- Closes the outboard side of a small gearbox that swings on a hinge and drives a robot vacuum's wheel.
- Positions are (y forward, z up) from the hinge, x outboard.
- Gear case: seam at x 38, less 0.2 for each mm forward of y -25, with a 1 mm lip; three screws, 2.2 × 9.5, at (-37.2, -10.8), (-38.8, 16.3), (-67.3, 2.9).
- Gear pins, 2 mm, to be held at their far ends: (-27.66, 9.43) to x 42.4; (-38.03, 2.45) to x 45.9; (-51.66, -3.06) to x 45.2. Their gears' running faces end at x 38.4, 44.4 and 43.1.
- Axle bush: 7 outside, 4 long, at (-64.9, -13.4), x 43 to 47.
- Motor pinion: (-18, 6), tip radius 3.5, ends at x 39.
- Suspension spring: hooks on at (-25, 32.5), x 38.8, and pulls rearward with up to 17 N.
- Raised by 22.5 degrees, the cover must clear a curved wall through about (x, y) = (38, -2), (43, -14), (48, -33). Forward of y -13 this wall is open above z 32, which leaves room for whatever carries the spring.
- Dust and hair; 100,000 a year.

Three pins and a bush all want to locate this cover, and they must not fight. The pin at (-51.66, -3.06) sits in a round 2.04 seat. The one at (-27.66, 9.43) sits in a slot 0.3 longer, aimed at the first. The middle seat is 2.14 and only supports, and the lip has at least 0.2 of play.

It is moulded in ABS with 1.8 side walls and a 1.5 roof, drafted along the shafts. The front is curved to follow the wall that it swings past. That brings the roof close to the motor pinion, so a pocket of radius 4.4 thins it there to 1.

The spring pulls on a horn moulded with the cover. It is 2.4 thick where the hook sits and 3.8 below its neck, where the bending grows. The bush has a closed boss with a 1.1 floor, so no hair reaches the axle's end. Screw heads are sunk to x 41.6, and the edge below the axle is bevelled.

The model, in CadQuery:

```python
"""Right gear cover."""

import cadquery as cq
from math import acos, asin, atan2, copysign, cos, degrees, dist, radians, sin, tan


def polar(centre, radius, angle):
    return centre[0] + radius * cos(radians(angle)), centre[1] + radius * sin(radians(angle))


def bearing(start, end):
    return degrees(atan2(end[1] - start[1], end[0] - start[0]))


WALL, DRAFT, EDGE, BLEND = 1.5, 0.6, 0.6, 0.5
MOTOR = (-18, 6)
AXLE = (-64.9, -13.4)
SWING = 22.5  # 26 mm at the wheel
STAGES = (0.5, 12, 29), (0.5, 14, 36), (0.7, 10, 32), (0.8, 10, 32)
CENTRES = [module * (small + large) / 2 for module, small, large in STAGES]
PIN_3 = polar(AXLE, CENTRES[3], 38)
PIN_2 = polar(PIN_3, CENTRES[2], 22)
SPAN = dist(PIN_2, MOTOR)
PIN_1 = polar(MOTOR, CENTRES[0], bearing(MOTOR, PIN_2) - degrees(acos((CENTRES[0] ** 2 + SPAN**2 - CENTRES[1] ** 2) / (2 * CENTRES[0] * SPAN))))
PINS = PIN_1, PIN_2, PIN_3
GEAR_FLOOR = 32.6
END_PLAY = 0.2
GEAR_LEVELS = (3.6, 6.2), (3.2, 11.8), (7.3, 12.1)  # step and length of each compound gear
HUB_SINKS = 0.4, 1.2, 1.6  # each wheel's thrust face lies below its rim, so that the pin's boss reaches into it
GEAR_ENDS = [GEAR_FLOOR + length - sink * (n != 1) for n, ((_, length), sink) in enumerate(zip(GEAR_LEVELS, HUB_SINKS))]
PIN_FEET = (30.4, 30.9, 29.2)
PIN_LENGTHS = (12, 15, 16)
PIN_BOSS = 2.2
PIN_SEAT, PIN_SLOT, PIN_FREE = 2.04, 0.3, 2.14  # the cover is located by the third pin in a round seat and the first in a slot; the second has play
PINION_X, PINION_WIDTH = 35.8, 3.2
PINION_ROOM, PINION_ROOF = 4.4, 1  # the radius of the cover's relief over the pinion, and the wall that it leaves
PRESS = 0.06
BUSH_D, BUSH_LENGTH, BUSH_X, BUSH_BOSS, BUSH_LEAD_IN = 7, 4, 43, 4.6, 0.4
CASE_BACK, SEAM, COVER_FACE, RIM, CASE_DRAFT, LIP = 30.5, 38, 47.2, 1.8, 1, 1
SEAM_KINK, SEAM_SLOPE = -25, 0.2
MOTOR_ROUND, AXLE_ROUND, LOBE, LOBE_R = 15.7, 15.8, (-39, -9.2), 6.3
CASE_SCREWS, SCREW_LOBE, SCREW_BOSS, SCREW_SEAT = [(-37.2, -10.8), (-38.8, 16.3), (-67.3, 2.9)], 3.9, 2.3, 41.6
CROWN, CROWN_R, LIP_PLAY = (-26.9, 11.8), 11, 0.25
NOSE = (36.6, -2), (42.9, -16), (COVER_FACE, -33)  # (x, y) with the wheel raised
BEVEL_Z, BEVEL_SLOPE = AXLE[1] - 5, 0.45
HORN_THICK, HORN_SEAT = 2.4, (-25, 32.5)
HORN_ROOTS, HORN_BACKING = (-33, -16.5), 1.4
FAR = 130


def polygon(plane, corners, bows=None):
    """A closed outline on a workplane. bows: {n: a point on the arc that follows corner n}."""
    bows = bows or {}
    outline = plane.moveTo(*corners[0])
    for n, end in enumerate(corners[1:] + corners[:1]):
        outline = outline.threePointArc(bows[n], end) if n in bows else outline.lineTo(*end)
    return outline.wire()


def rounded(corners, rounds, wall=0):
    """The corners and bows of an anticlockwise outline, less a wall. rounds: {n: the radius of corner n}."""
    points, bows = [], {}
    for n, corner in enumerate(corners):
        way = bearing(corners[n - 1], corner)
        turn = (bearing(corner, corners[(n + 1) % len(corners)]) - way + 180) % 360 - 180
        inward, stretch = way + turn / 2 + 90, 1 / cos(radians(turn / 2))
        if n in rounds:
            radius = copysign(rounds[n], turn)
            centre = polar(corner, radius * stretch, inward)
            bows[len(points)] = polar(centre, radius - wall, inward - 180)
            points += [polar(centre, radius - wall, way - 90), polar(centre, radius - wall, way + turn - 90)]
        else:
            points.append(polar(corner, wall * stretch, inward))
    return points, bows


def belt(rounds, wall=0):
    """The corners and bows of the outline that runs anticlockwise over (centre, radius) rounds, less a wall; a negative radius is a hollow."""
    rounds = [(centre, radius - wall) for centre, radius in rounds]
    ways = [bearing(a, b) - degrees(asin((rb - ra) / dist(a, b))) - 90 for (a, ra), (b, rb) in zip(rounds, rounds[1:] + rounds[:1])]
    corners, bows = [], {}
    for n, (centre, radius) in enumerate(rounds):
        sweep = (ways[n] - ways[n - 1]) % 360 - (360 if radius < 0 else 0)
        bows[2 * n] = polar(centre, radius, ways[n - 1] + sweep / 2)
        corners += [polar(centre, radius, ways[n - 1]), polar(centre, radius, ways[n])]
    return corners, bows


def drafted(outline, start, end, angle=DRAFT):
    """A block along x from start to end. outline(wall) gives its corners and bows; it has its drawn size at the seam, and narrows by angle along x."""
    wires = [
        polygon(cq.Workplane("YZ", origin=(x, 0, 0)), *outline((x - SEAM) * tan(radians(angle)))).val()
        for x in (start, end)
    ]
    return cq.Workplane(obj=cq.Solid.makeLoft(wires, True))


def turned(centre, points):
    """A profile of (x, radius) points, revolved about the line along x through centre."""
    return cq.Workplane("XY", origin=(0, *centre)).polyline(points).close().revolve(360, (0, 0, 0), (1, 0, 0))


def cone(centre, radius, start, end, angle=DRAFT, neutral=SEAM):
    """A round block along x from start to end. It has its radius at neutral, and narrows by angle along x."""
    near, far = [radius - (x - neutral) * tan(radians(angle)) for x in (start, end)]
    return turned(centre, [(start, 0), (start, near), (end, far), (end, 0)])


CASE_ROUNDS = [
    ((-7.4, -2.2), 2.5), ((-16, 19.5), 2.5), (CROWN, CROWN_R), (CASE_SCREWS[1], SCREW_LOBE), (CASE_SCREWS[2], SCREW_LOBE), (AXLE, AXLE_ROUND),
    ((-43, -18.4), -2), (LOBE, LOBE_R), ((-30.6, -9.1), -1.2), (MOTOR, MOTOR_ROUND),
]  # fmt: skip


def behind_seam(more=0):
    """All on the wheel's side of the seam, which slants in toward the nose."""
    x = SEAM + more
    corners = [(-20, 20), (x + SEAM_SLOPE * (SEAM_KINK - 20), 20), (x, SEAM_KINK), (x, -FAR), (-20, -FAR)]
    return polygon(cq.Workplane("XY"), corners).extrude(60, both=True)


def bore(centre, diameter, mouth, floor, lead):
    """A hole along x, with a lead-in at its mouth."""
    r = diameter / 2
    return turned(centre, [(mouth, 0), (mouth, r + lead), (mouth + lead, r), (floor, r), (floor, 0)])


def under_roof(body, wall):
    """The part of a body that lies under the cover's face, less a wall: the nose follows the robot's round edge, and the axle end is bevelled to clear the floor."""
    nose = polygon(
        cq.Workplane("XY").transformed(rotate=(SWING, 0, 0)),
        [(20, NOSE[0][1]), NOSE[0], NOSE[2], (COVER_FACE, -FAR), (20, -FAR)],
        {1: NOSE[1]},
    )
    bevel = polygon(
        cq.Workplane("XZ"),
        [(20, 40), (COVER_FACE + 4, 40), (COVER_FACE + 4, BEVEL_Z + 4 / BEVEL_SLOPE), (COVER_FACE - 20 * BEVEL_SLOPE, BEVEL_Z - 20), (20, BEVEL_Z - 20)],
    )
    for profile in (nose, bevel):
        if wall:
            profile = profile.offset2D(-wall, "intersection")
        body = body.intersect(profile.extrude(FAR, both=True))
    return body


def cover_body(wall):
    """The cover's outside, or with a wall its room."""
    rim = RIM if wall else 0
    return under_roof(drafted(lambda inset: belt(CASE_ROUNDS, rim + inset), CASE_BACK, COVER_FACE + 2, CASE_DRAFT), wall)


def cover_rebate():
    """The step that takes the case's lip, with play on both its sides and above it."""
    outer = polygon(cq.Workplane("YZ", origin=(CASE_BACK, 0, 0)), *belt(CASE_ROUNDS, RIM / 2 - 0.1)).extrude(12)
    inner = polygon(cq.Workplane("YZ", origin=(CASE_BACK, 0, 0)), *belt(CASE_ROUNDS, RIM + LIP_PLAY)).extrude(12)
    return outer.cut(inner).intersect(behind_seam(LIP + LIP_PLAY))


def make_right_gear_cover():
    y, z = HORN_SEAT
    cover = (
        cover_body(0)
        .edges()
        .filter(lambda edge: edge.positionAt(0.5).x > CASE_BACK + 1 and abs(edge.tangentAt(0.5).x) < 0.8)
        .fillet(BLEND)
    )

    # The horn that the spring pulls on, thicker below its neck
    (rear, front), foot = HORN_ROOTS, CROWN[1] + CROWN_R - 5
    outline = [
        (front, foot), (y + 1.7, z - 1.5), (y, z - 0.7), (y, z + 0.7), (y + 2.5, z + 2), (y + 2.5, z + 5.3),
        (y - 0.3, z + 4.6), (y - 3.6, z + 1), (y - 3.6, z - 4), (rear, foot + 3), (rear, foot),
    ]  # fmt: skip
    backing = [(front - 5.5, foot), (y + 1.2, z - 1.8), (y - 3.2, z - 1.8), (y - 3.2, z - 4.2), (rear + 0.6, foot + 2.8), (rear + 0.6, foot)]
    for corners, rounds, thick in ((outline, {5: 0.8, 6: 1, 8: 4}, HORN_THICK), (backing, {}, HORN_THICK + HORN_BACKING)):
        horn = drafted(lambda inset: rounded(corners, rounds, inset), SEAM - 3, SEAM + thick)
        cover = cover.union(horn.intersect(behind_seam(thick)))
    cover = cover.cut(cover_body(WALL))

    # A relief in the roof leaves the pinion room for the motor's end play
    relief = cone(MOTOR, PINION_ROOM, PINION_X, COVER_FACE, CASE_DRAFT, PINION_X + PINION_WIDTH)
    cover = cover.cut(relief.intersect(cover_body(PINION_ROOF)))

    # Bosses for the pins and the screws, which end within the roof and the rim
    bosses = [cone(centre, PIN_BOSS, end + END_PLAY, COVER_FACE, -CASE_DRAFT) for centre, end in zip(PINS, GEAR_ENDS)]
    for centre in CASE_SCREWS:
        post = cone(centre, SCREW_BOSS, SEAM, COVER_FACE, -CASE_DRAFT)
        bosses.append(post.union(cone(centre, SCREW_BOSS + 1.1, SCREW_SEAT - WALL, COVER_FACE, -CASE_DRAFT, SCREW_SEAT)))
    for boss in bosses:
        cover = cover.union(under_roof(boss, 0.7))
    cover = cover.cut(cover_rebate()).cut(behind_seam())

    for centre, end, foot, pin, (width, slot) in zip(PINS, GEAR_ENDS, PIN_FEET, PIN_LENGTHS, ((PIN_SEAT, PIN_SLOT), (PIN_FREE, 0), (PIN_SEAT, 0))):
        mouth = end + END_PLAY
        socket = cq.Workplane("YZ", origin=(mouth, *centre))
        socket = socket.slot2D(width + slot, width, bearing(PIN_3, PIN_1)) if slot else socket.circle(width / 2)
        cover = cover.cut(socket.extrude(foot + pin + 0.3 - mouth))
    for centre in CASE_SCREWS:
        cover = cover.cut(cone(centre, SCREW_BOSS, SCREW_SEAT, COVER_FACE + 1, -CASE_DRAFT, SCREW_SEAT))
        cover = cover.cut(cone(centre, 1.25, SEAM, SCREW_SEAT))

    # The closed boss of the outer bush
    mouth, end = BUSH_X + 0.5, BUSH_X + BUSH_LENGTH
    boss = cq.Workplane("YZ", origin=(mouth, *AXLE)).circle(BUSH_BOSS).extrude(end + 1.1 - mouth).faces(">X").edges().chamfer(EDGE)
    return cover.union(boss).cut(bore(AXLE, BUSH_D - PRESS, mouth, end, BUSH_LEAD_IN))


result = make_right_gear_cover()
```
